Job: hold a rover's battery and its power socket, and support the electronics above. Datum is the floor's top under the battery's centre; x across, y along, z up.

- Battery: 72 x 172 x 40 mm, 0.9 kg, pushed up through the floor. Its plug, 16 x 8 mm, stands 12 mm above its top in the middle and must find the socket unseen.
- Socket: its flange of 34 x 14 mm seats at z = 46.5, with two M3 screws at x = ±13.
- Four M4 studs rise 22.7 mm from the floor at x = ±68, y = ±70. On each, a washer and a standoff for the electronics clamp down on the part at z = 15.

Foam presses the battery up with 80 N; jolts add 90 N in any direction. The cells' heat must get out. Room: x ±80, y ±100, and z up to 56. Ten nuts stand on the floor within it, 7.9 mm across and 11.2 mm high: eight at x = ±46, y = ±28 and ±84, and two at x = 0, y = ±97. 40 a year.

Cup, socket seat and four pillars are best made as one piece, so that plug and socket line up. Sintered PA12 gives that shape without a mould, and it insulates.

The cup is 73 x 173 mm inside, 0.5 mm clear of the battery on each side, with 2.5 mm walls and roof. A 0.5 mm chamfer at its mouth leads the battery in. The roof has two windows of 45 x 52.5 mm for the heat. The 14 mm of roof left along each long wall takes the upward push close to the wall.

A boss of 4 mm on the roof brings the socket to 46.5 mm. Below it, a funnel narrows from 21 x 13 to 17 x 9 mm, which catches the plug anywhere within the battery's play. Holes of 4 mm take heat-set inserts for the M3 screws.

The pillars are 12 mm across and 15 mm high. Ribs 7.5 mm wide tie them to the cup.

The model, in build123d:

```python
"""Battery dock. Takes the pack from below and carries its socket; the electronics' standoffs stand on the four pillars."""

from build123d import *

CLEAR = {2.5: 2.9, 3: 3.4, 4: 4.5, 5: 5.5, 6: 6.6}  # ISO 273, medium
BATTERY = (72, 172, 40)  # 6S3P of 18650 cells
DOCK_WALL, DOCK_PLAY, DOCK_BOSS_H, DOCK_FUNNEL = 2.5, 0.5, 4, 2
POLE = (16, 8, 12)
POLE_SCREW_PITCH = 26
PILLARS = (136, 140)
PILLAR_D = 12
PILLAR_H = 15
LEAD = 0.5  # lead-in chamfer
UP = (Align.CENTER, Align.CENTER, Align.MIN)


def grid(across, along):
    return [(sx * across / 2, sy * along / 2) for sx in (1, -1) for sy in (-1, 1)]


def pair(pitch):
    return [(pitch / 2, 0), (-pitch / 2, 0)]


POLE_SCREWS = pair(POLE_SCREW_PITCH)


def holes(place, points, d, depth, mode=Mode.SUBTRACT):
    """Round holes from the plane of a place, down its z."""
    with BuildSketch(Plane(place)) as rounds:
        with Locations(*points):
            Circle(d / 2)
    extrude(rounds.sketch, amount=-depth, mode=mode)


room = (BATTERY[0] + 2 * DOCK_PLAY, BATTERY[1] + 2 * DOCK_PLAY)
top = BATTERY[2] + DOCK_WALL
with BuildPart() as dock:
    with BuildSketch():
        RectangleRounded(room[0] + 2 * DOCK_WALL, room[1] + 2 * DOCK_WALL, 6)
    extrude(amount=top)
    fillet(dock.edges().group_by(Axis.Z)[-1], 2)
    with Locations((0, PILLARS[1] / 2, 0), (0, -PILLARS[1] / 2, 0)):
        Box(PILLARS[0], 3 * DOCK_WALL, PILLAR_H - 1, align=UP)
    holes(Pos(0, 0, PILLAR_H), grid(*PILLARS), PILLAR_D, PILLAR_H, Mode.ADD)
    holes(Pos(0, 0, PILLAR_H), grid(*PILLARS), CLEAR[4], PILLAR_H)
    with BuildSketch(Plane.XY.offset(top)):
        RectangleRounded(POLE_SCREW_PITCH + 10, POLE[1] + 8, 4)
    extrude(amount=DOCK_BOSS_H)
    with BuildSketch():
        RectangleRounded(*room, 3.5)
    extrude(amount=BATTERY[2], mode=Mode.SUBTRACT)
    chamfer([e for e in dock.faces().sort_by(Axis.Z)[0].inner_wires().sort_by(SortBy.LENGTH)[-1].edges()], LEAD)
    with BuildSketch():
        with Locations((0, room[1] / 4 + 4), (0, -room[1] / 4 - 4)):
            RectangleRounded(room[0] - 28, room[1] / 2 - 34, 8)  # windows that let the cells' heat out
        Rectangle(POLE[0] + 1, POLE[1] + 1)
    extrude(amount=top + DOCK_BOSS_H, mode=Mode.SUBTRACT)
    with BuildSketch(Plane.XY.offset(BATTERY[2])):
        Rectangle(POLE[0] + 1 + 2 * DOCK_FUNNEL, POLE[1] + 1 + 2 * DOCK_FUNNEL)
    extrude(amount=DOCK_FUNNEL, taper=45, mode=Mode.SUBTRACT)  # leads the pack's plug in
    holes(Pos(0, 0, top + DOCK_BOSS_H), POLE_SCREWS, 4, DOCK_BOSS_H + 1)  # heat-set inserts

result = dock.part
```
